Two chips in each module are clamped between copper faces without solder. Each needs something that holds chip and washer together for handling, centres them, and covers the chip's rim, which blocks 1600 V at up to 125 °C.

Datum: the cathode face, z up from the chip.
- Chip: 30 mm across, from z = -2 to 0. Flat copper touches its back, on one of the two chips right out to the rim.
- Washer: 25 mm across, z = 0 to 0.3.
- On the washer presses a copper pole, 25 mm across. Outside the pole, copper begins at z = 1.2 mm.
- A sleeved wire crosses above the rim; its underside is at z = 0.8 mm.
- All of it drops into a hexagonal well, 31.7 mm across flats.

The ring must take no clamp force. We need 40,000 a year.

Silicone stands the temperature, insulates, and stretches, so one ring can grip both pieces without a fastener. It is compression-moulded, with plain steps and no undercut.

The skirt's bore is 29.3 mm, 0.7 under the chip. The outside is 31.2 mm as moulded and grows to about 31.9 mm when stretched, so it just touches the flats of the well and centres the chip. The skirt stops 0.2 mm short of the chip's back and stays out of the clamped joint.

A lip covers the rim on the cathode side. At the cathode its bore is 24.3 mm, which grips the washer; it flares to 25.3 mm at the top and so leads the ring onto the pole. The lip is 0.7 mm high: 0.5 mm below the copper and 0.1 mm below the wire's sleeve.

The part in FreeCAD (millimetres):

```python
"""Centring ring. z = 0 is the cathode. The lip covers the chip's rim, holds the washer and leads onto the pole."""

import FreeCAD as App
import Part
from FreeCAD import Vector

PLAY = 0.2
CHIP_D = 30
CHIP_T = 2
POLE_D = 25
RING_D, RING_LIP, RING_GRIP, RING_FLARE = 31.2, 0.7, 0.7, 1  # stretched over chip and washer

chip, pole, back = (CHIP_D - RING_GRIP) / 2, (POLE_D - RING_GRIP) / 2, PLAY - CHIP_T
profile = Part.makePolygon([
    Vector(pole, 0, 0),
    Vector(chip, 0, 0),
    Vector(chip, 0, back),
    Vector(RING_D / 2, 0, back),
    Vector(RING_D / 2, 0, RING_LIP),
    Vector(pole + RING_FLARE / 2, 0, RING_LIP),
    Vector(pole, 0, 0),
])
part = Part.Face(profile).revolve(Vector(0, 0, 0), Vector(0, 0, 1), 360)

result = part
Part.show(result)
```
